At the right front corner of a tow tractor, one piece must hold the foot of the plastic shell and an anti-tip pad. 150 a year are needed.

Datum: the front plate's front face, the centreline and the floor, in mm.
- The shell's inner face is 29.6 ahead at height 44 and leans back 2.1°. Three M8 screws enter from outside at 236, 260 and 284 from the centreline, height 44. Nobody can reach behind them once the shell is on.
- The pad's top is at height 70, its centre 310 out and 53 behind the datum. One M8 screw holds it from above.
- The frame's side plate has its outer face at 285 and ends 8 ahead of the datum. It is weldable steel.
- Nothing of this piece may hang below the shell's edge at height 30. Only the pad does, down to height 20, so that it lands before the shell.
- If the front wheel drops into a hole, one pad may take 950 N upward.

The shell needs an upright face and the pad a level one, so a single bend in 5 mm S235 plate serves both. The upright flange is 74 mm wide, leans with the shell and stands 0.3 mm off it at the screws. Three 9 mm holes take weld nuts on the back, since no spanner gets there later.

The level part lies at 70 to 75 mm, directly on the pad, and wraps round the nose of the side plate. Its welded edge along that plate is 86 mm long. With 950 N acting 25 mm outside the weld line, it bends with 24 N m. The section is 86 × 5² / 6 = 358 mm³, which gives 66 MPa, low for this steel.

The outline is laser-cut and the bend has an inside radius of 5 mm.

The model, in build123d:

```python
"""Right corner bracket.

x = 0 is the centreline and z = 0 the floor. The front plate's front face lies at y = -543; the nose points to -y, and the right side is at -x.
"""

import math
from build123d import *

FRONT = -577
SKIRT, DECK = 30, 670
R_LOW, R_HIGH = 1300, 500  # the two arcs of the front
LEAN = 1.5
WALL = 4
CHEEK_SCREWS, CHEEK_Z = (236, 260, 284), 44
PAD_X = 310
PAD_Y = -490
CORNER_Z = 75
PLATE = 5
FRAME_X = 280
FRONT_PLATE_Y = -543
SIDES = (1, -1)
HANGING = (Align.CENTER, Align.CENTER, Align.MAX)
X = Vector(1, 0, 0)
Z = Vector(0, 0, 1)


def at(point, way=Z, across=None):
    """A place whose z points along way."""
    return Location(Plane(point, x_dir=across, z_dir=way))


def on_arc(centre, radius, angle):
    """y, z on an arc of the front, angle above the horizontal."""
    return centre[0] - radius * math.cos(math.radians(angle)), centre[1] + radius * math.sin(math.radians(angle))


LOW_CENTRE = on_arc((FRONT, SKIRT), -R_LOW, LEAN)
KNEE = math.degrees(math.asin((DECK - R_HIGH - LOW_CENTRE[1]) / (R_LOW - R_HIGH)))  # where the two arcs meet
HIGH_CENTRE = on_arc(LOW_CENTRE, R_LOW - R_HIGH, KNEE)


def front_angle(z):
    """How far the front leans back at that height."""
    centre, radius = (LOW_CENTRE, R_LOW) if z < on_arc(LOW_CENTRE, R_LOW, KNEE)[1] else (HIGH_CENTRE, R_HIGH)
    return math.degrees(math.asin((z - centre[1]) / radius))


def front_point(angle, inset=0):
    return on_arc(LOW_CENTRE, R_LOW - inset, angle) if angle < KNEE else on_arc(HIGH_CENTRE, R_HIGH - inset, angle)


def on_front(x, z, inset=0):
    """A place on the front, facing out."""
    angle = front_angle(z)
    return at((x, *front_point(angle, inset)), (0, *on_arc((0, 0), 1, angle)), X)


def bore(places, d, depth):
    """Plain holes, depth down from each place."""
    with Locations(*places):
        Cylinder(d / 2, depth, align=HANGING, mode=Mode.SUBTRACT)


def rounded_corners(points, radius):
    """Points and headings along a polyline: its start, both ends of the arc in each corner, and its end."""
    points = [Vector(p) for p in points]
    legs = [b - a for a, b in zip(points, points[1:])]
    ways = [leg.normalized() for leg in legs]
    reach = [0, *(radius * math.tan(math.radians(a.get_angle(b)) / 2) for a, b in zip(ways, ways[1:])), 0]
    fit = [1, *(min(leg.length / (a + b), 1) if a + b else 1 for leg, a, b in zip(legs, reach, reach[1:])), 1]
    reach = [r * min(fit[k], fit[k + 1]) for k, r in enumerate(reach)]
    return [end for k, way in enumerate(ways) for end in ((points[k] + way * reach[k], way), (points[k + 1] - way * reach[k + 1], way))]


def bent_strip(points, t, plane):
    """Section of a sheet of thickness t along a middle line in that plane, bent at an inside radius of one thickness."""
    path, edges, ends = rounded_corners(points, 1.5 * t), [], []
    for side in SIDES:
        face = [(p + Z.cross(way) * side * t / 2, way) for p, way in path]
        for k, ((a, way), (b, _)) in enumerate(zip(face, face[1:])):
            edges.append(Edge.make_tangent_arc(a, way, b) if k % 2 else Edge.make_line(a, b))
        ends.append((face[0][0], face[-1][0]))
    return plane * Face(Wire(edges + [Edge.make_line(a, b) for a, b in zip(*ends)]))


def holes(places, d):
    """Round holes in the sketch."""
    with Locations(*places):
        Circle(d / 2, mode=Mode.SUBTRACT)


FLAT_INSET = WALL + 0.3
FRAME_OUT = FRAME_X + PLATE


def make_corner_bracket_left():
    """The left-hand piece, which is mirrored at the end. Carries the shell's foot and an anti-tip pad. Its upright flange lies against the inside of the shell."""
    cheek = on_front(0, CHEEK_Z, FLAT_INSET + PLATE / 2)
    up, middle = cheek.y_axis.direction, CORNER_Z - PLATE / 2
    low, knee = cheek.position - up * 12, cheek.position + up * ((middle - cheek.position.Z) / up.Z)
    inner, outer = CHEEK_SCREWS[0] - 13, CHEEK_SCREWS[-1] + 13
    with BuildPart() as bracket:
        extrude(bent_strip([(low.Y, low.Z), (knee.Y, knee.Z), (FRONT_PLATE_Y - 9, middle)], PLATE, Plane.YZ.offset(inner)), outer - inner, dir=X)
        with BuildSketch(Plane.XY.offset(CORNER_Z - PLATE)):
            Polygon((inner, FRONT_PLATE_Y - 9), (outer, FRONT_PLATE_Y - 9), (PAD_X + 22, FRONT_PLATE_Y + 20), (PAD_X + 22, PAD_Y + 25), (FRAME_OUT, PAD_Y + 25),
                    (FRAME_OUT, FRONT_PLATE_Y - 8), (FRAME_X - PLATE, FRONT_PLATE_Y - 8), (FRAME_X - PLATE, FRONT_PLATE_Y), (inner, FRONT_PLATE_Y), align=None)
            holes([(PAD_X, PAD_Y)], 9)
        extrude(amount=PLATE)
        bore([on_front(x, CHEEK_Z) for x in CHEEK_SCREWS], 9, WALL + PLATE + 1)
    return bracket.part


result = mirror(make_corner_bracket_left(), Plane.YZ)
```
